In a clay-block gripper one air cylinder pulls two jaws together. Every jaw has a beam of thin square tube, 76.2 mm across with 6 mm corner radii and a 3.2 mm wall, and the cylinder needs a firm hold at the middle of its inner face. That is this part.

What bolts to it is a flat plate, 12.7 mm thick on one jaw and 19 on the other, with two M12 bolts 160 mm apart along the beam. On the jaw with the thicker plate, the cylinder's M20 rod end sits midway between the bolts and may come through by a few millimetres. The pull is 4,418 N, straight away from the beam. On both jaws the plate's near face lies 19.05 mm from the beam, and the block fills that gap. We need 36 a year, the same for both jaws.

A 3.2 mm wall holds no thread and would dent under a point pull, so the block brings the thread and spreads the force along the tube. It is 19.05 mm S235 plate, 200 x 54, laser-cut.

The 54 mm height stays on the flat of the tube's face, which is 63.5 mm between the corner radii, and leaves room for a fillet weld. The 200 mm length leaves 14 mm of steel outside each bolt.

Two M12 threads lie at ±80 mm. Each takes 2.2 kN. An M12 x 35 bolt through the thick plate, or an M12 x 30 through the thin one, enters 16 to 17 mm and stops short of the tube. A 22 mm hole in the middle lets the rod's end pass, so it can't bottom and push the joint apart.

The model, in FreeCAD:

```python
"""Clamp block."""

import FreeCAD as App
import Part
from FreeCAD import Vector

T19 = 19.05
TIP_HOLE = 22
CLAMP_BOLTS = 160
BOTH = (-1, 1)


def holes(diameter, points, thickness):
    """Round holes through a plate that stands on z = 0."""
    return [Part.makeCylinder(diameter / 2, thickness + 2, Vector(x, y, -1)) for x, y in points]


def plate(thickness, outline, *patterns):
    """A flat piece: outline is (x0, x1, y0, y1); each pattern is (diameter, centres)."""
    x0, x1, y0, y1 = outline
    part = Part.makeBox(x1 - x0, y1 - y0, thickness, Vector(x0, y0, 0))
    for diameter, points in patterns:
        part = part.cut(holes(diameter, points, thickness))
    return part


def centred(width, height):
    return (-width / 2, width / 2, -height / 2, height / 2)


CLAMP_HOLES = [(side * CLAMP_BOLTS / 2, 0) for side in BOTH]

result = plate(T19, centred(200, 54), (12, CLAMP_HOLES), (TIP_HOLE, [(0, 0)]))
Part.show(result)
```
